- Cushion between a wearer's hips and the hip belt of a tool-carrying frame.
- Datum: the middle of the waist frame. The belt's cloth shell has its inner face 115 mm behind the datum and 191 mm to either side, with rear corners of 93 mm radius. From 22 mm ahead of the hips it turns in by 30° at 98 mm radius, runs 16 mm straight, turns in by 40° at 68 mm radius and ends 25 mm further on.
- The shell reaches from 42 mm below to 40 mm above the datum, and 35 below to 19 above at its front ends.
- On each side, two flanges 15 mm across stand on the shell's inside, 10 mm ahead of and behind the hip, and two 9 mm washers sit 78 mm ahead of it, 12 mm above and below the datum. With the screw and rivet heads on them, flanges and washers stand 3.6 and 2.6 mm in from the shell.
- A hip joint moves below each side; keep 20 mm clear round a point 44 mm under the datum.
- The belt is pulled with up to 320 N. Sweat, all-day wear.
- 100 a year.

Hard flanges and washers stand on the inside of the belt, so the pad has to keep them off the hips as well as spread the pull. I use 8 mm foam, cut flat on the laser, shaped over a form and glued to the shell.

The pad goes right through at the hardware: 16 mm holes round the flanges and 10 mm holes round the washers. They sit down in the foam, with 0.5 mm to spare all round, and do not lift it off the shell.

The outline follows the shell, 82 mm high at the back and 54 mm at the front ends, so that no cloth edge bears on the wearer. The ends have 5 mm corners.

A round bay of 21 mm radius in the lower edge clears each hip joint. One piece right round the back leaves no seam where the belt presses.

CAD program (CadQuery, mm):

```python
"""Belt pad."""

import math
import cadquery as cq

RIVET_RELIEF = 1
HIP_X = 205
RAIL_W = 20
HIP_SCREWS = (-10, 10)
PAD_T = 8
PLATE_T = 2
SHELL_T = 2
BELT_X = HIP_X - RAIL_W / 2 - PLATE_T
BELT_BACK = 117
BELT_BACK_R, BELT_SIDE = 95, 22
BELT_BENDS = ((2 * BELT_SIDE, -30, 100), (16, -40, 70))  # on from each rear corner: run, angle, radius of the shell's outer face
BELT_END, BELT_EDGES, BELT_END_EDGES = 25, (-42, 40), (-35, 19)
BELT_RIVETS, HIP_BAY = (-12, 12), 21  # the bay clears the hip's knuckle
BELT_RIVET_WASHER = (3.2, 9, 0.8)  # bore, outside, thick
BELT_SPACER_FLANGE = (15, 1)

INSET = SHELL_T + PAD_T  # from the shell's outer face to the pad's inner face


def allowance(angle, radius):
    """The length of the flat blank that goes into a bend."""
    return math.radians(abs(angle)) * (radius - INSET + PAD_T / 2)


# Runs along the blank, from the end of the rear corner
TAPER_START = 2 * BELT_SIDE - 4
TAPER_END = sum(run + allowance(angle, radius) for run, angle, radius in BELT_BENDS) + BELT_END


def edges_at(run):
    """The low and high edge of the tapered blank."""
    share = (run - TAPER_START) / (TAPER_END - TAPER_START)
    return [a + (b - a) * share for a, b in zip(BELT_EDGES, BELT_END_EDGES)]


def panel(start, end):
    """A flat length of the tapered blank: x along the run, z outward from the inner face."""
    (a, b), (c, d) = edges_at(start), edges_at(end)
    length = end - start
    return cq.Workplane("XY").polyline([(0, a), (length, c), (length, d), (0, b)]).close().extrude(PAD_T)


def bent(frame, angle, radius):
    """The frame after a bend towards the wearer."""
    inside = radius - INSET
    return (
        frame
        * cq.Location((0, 0, -inside))
        * cq.Location((0, 0, 0), (0, 1, 0), abs(angle))
        * cq.Location((0, 0, inside))
    )


def bend(frame, start, angle, radius):
    """A bent length of the tapered blank."""
    steps = 4
    sections = []
    for k in range(steps + 1):
        share = k / steps
        low, high = edges_at(start + allowance(angle, radius) * share)
        section = cq.Wire.makePolygon(
            [(0, low, 0), (0, high, 0), (0, high, PAD_T), (0, low, PAD_T)], close=True
        )
        sections.append(section.moved(bent(frame, angle * share, radius)))
    return cq.Solid.makeLoft(sections)


def make_belt_pad():
    # Half of the back, with its rear corner and the straight part of the side
    corner_x, corner_y = -(BELT_X - BELT_BACK_R), BELT_BACK - BELT_BACK_R
    outer, inner = BELT_BACK_R - SHELL_T, BELT_BACK_R - INSET
    taper_y = corner_y - TAPER_START
    c45 = math.sqrt(0.5)
    half = (
        cq.Workplane("XY", origin=(0, 0, BELT_EDGES[0]))
        .moveTo(0, corner_y + outer)
        .lineTo(corner_x, corner_y + outer)
        .threePointArc((corner_x - outer * c45, corner_y + outer * c45), (corner_x - outer, corner_y))
        .lineTo(corner_x - outer, taper_y)
        .lineTo(corner_x - inner, taper_y)
        .lineTo(corner_x - inner, corner_y)
        .threePointArc((corner_x - inner * c45, corner_y + inner * c45), (corner_x, corner_y + inner))
        .lineTo(0, corner_y + inner)
        .close()
        .extrude(BELT_EDGES[1] - BELT_EDGES[0])
    )

    # The tapered wing, panel by panel
    (run_1, angle_1, radius_1), (run_2, angle_2, radius_2) = BELT_BENDS
    frame = cq.Plane(origin=(corner_x - inner, taper_y, 0), xDir=(0, -1, 0), normal=(-1, 0, 0)).location
    half = half.union(panel(TAPER_START, run_1).val().moved(frame))

    frame = frame * cq.Location((run_1 - TAPER_START, 0, 0))
    half = half.union(bend(frame, run_1, angle_1, radius_1), tol=1e-4)

    frame = bent(frame, angle_1, radius_1)
    start = run_1 + allowance(angle_1, radius_1)
    rivet_holes = (
        cq.Workplane("XY", origin=(0, 0, -1))
        .pushPoints([(run_2 / 2, z) for z in BELT_RIVETS])
        .circle((BELT_RIVET_WASHER[1] + RIVET_RELIEF) / 2)
        .extrude(PAD_T + 2)
    )
    riveted = panel(start, start + run_2).cut(rivet_holes)
    half = half.union(riveted.val().moved(frame), tol=1e-4)

    frame = frame * cq.Location((run_2, 0, 0))
    half = half.union(bend(frame, start + run_2, angle_2, radius_2), tol=1e-4)

    frame = bent(frame, angle_2, radius_2)
    end = panel(TAPER_END - BELT_END, TAPER_END).edges("|Z and >X").fillet(5)
    half = half.union(end.val().moved(frame), tol=1e-4)

    # Hip screws and the bay for the hip's knuckle
    side = cq.Workplane("YZ", origin=(corner_x - outer - 2, corner_y - BELT_SIDE, 0))
    screws = (
        side.pushPoints([(y, 0) for y in HIP_SCREWS])
        .circle((BELT_SPACER_FLANGE[0] + RIVET_RELIEF) / 2)
        .extrude(PAD_T + 4)
    )
    bay = side.center(0, BELT_EDGES[0] - 2).circle(HIP_BAY).extrude(PAD_T + 4)
    half = half.cut(screws).cut(bay)

    return half.union(half.mirror("YZ"))


result = make_belt_pad()
```
